- Hangs a gantry's lifting head on a hydraulic cylinder's rod, while leaving the head free to shift 3 mm each way and to tilt slightly.
- Datum: the rod's shoulder, facing down. Below it the rod is threaded M42 x 2.
- A 5 mm washer lies against the shoulder. A nut, 65 across flats, clamps the stack with its face 25 below the datum.
- The head's plate has a 56 hole, from 5.5 to 15.5 below the datum.
- Under it lies a sliding bronze ring, 52 inside and 76 outside, hollowed to a sphere of radius 80 centred 95 below the datum.
- Load: 5.85 kN in work, 30 kN at stall; the nut's preload is 45 kN.
- Greased. Four a year.

The nut must be tight while the head stays loose, so the sleeve takes the clamping and carries the head on a collar. It is 20 long and fills the space between washer and nut. The neck is 50 in diameter, which leaves (56 - 50) / 2 = 3 mm each way in the plate's hole.

The collar is 70 across. Its upper face is a sphere of radius 80 that matches the bronze ring, and a 2 mm rim stands below it. The two meet between diameters 52 and 70, on 1,725 mm²: 3.4 MPa in work and 17 at stall, low enough for greased bronze.

The 42.4 bore slides over the thread. After its 0.5 mm chamfer the upper end still has 484 mm², so the preload presses it with 93 MPa. C45 bears that easily.

Bore, neck, sphere and upper end are turned in one chucking, so that the sphere runs true to the clamped face. The piece is then blackened.

The part in build123d (millimetres):

```python
"""Rod sleeve. The nut clamps it and the washer against the rod's shoulder; the head hangs on its spherical collar.

Its origin lies on the nut's face, 25 below the shoulder, and z points up to the shoulder.
"""

import math
from build123d import *

Z = Vector(0, 0, 1)
LEAD = 1  # lead-in chamfer
ROD_SLEEVE = (50, 42.4, 20)
ROD_COLLAR, ROD_SPHERE = (70, 2), 80  # the sleeve's collar with its rim, and the radius of its face
ROD_SPHERE_Z = ROD_COLLAR[1] - math.sqrt(ROD_SPHERE**2 - (ROD_COLLAR[0] / 2) ** 2)  # its centre, from the nut's face
ON_BASE = (Align.CENTER, Align.CENTER, Align.MIN)


def boss(d, length, start=(0, 0, 0), way=Z, mode=Mode.ADD):
    with Locations(Plane(start, z_dir=way)):
        Cylinder(d / 2, length, align=ON_BASE, mode=mode)


def bore(d, depth, start=(0, 0, 0), way=Z):
    boss(d, depth, start, way, Mode.SUBTRACT)


outside, inside, length = ROD_SLEEVE
with BuildPart() as piece:
    boss(ROD_COLLAR[0], length)
    with Locations((0, 0, ROD_SPHERE_Z)):
        Sphere(ROD_SPHERE, mode=Mode.INTERSECT)
    boss(outside, length)
    bore(inside, length)
    chamfer(piece.edges().filter_by(GeomType.CIRCLE).group_by(SortBy.RADIUS)[0], LEAD / 2)

result = piece.part
```
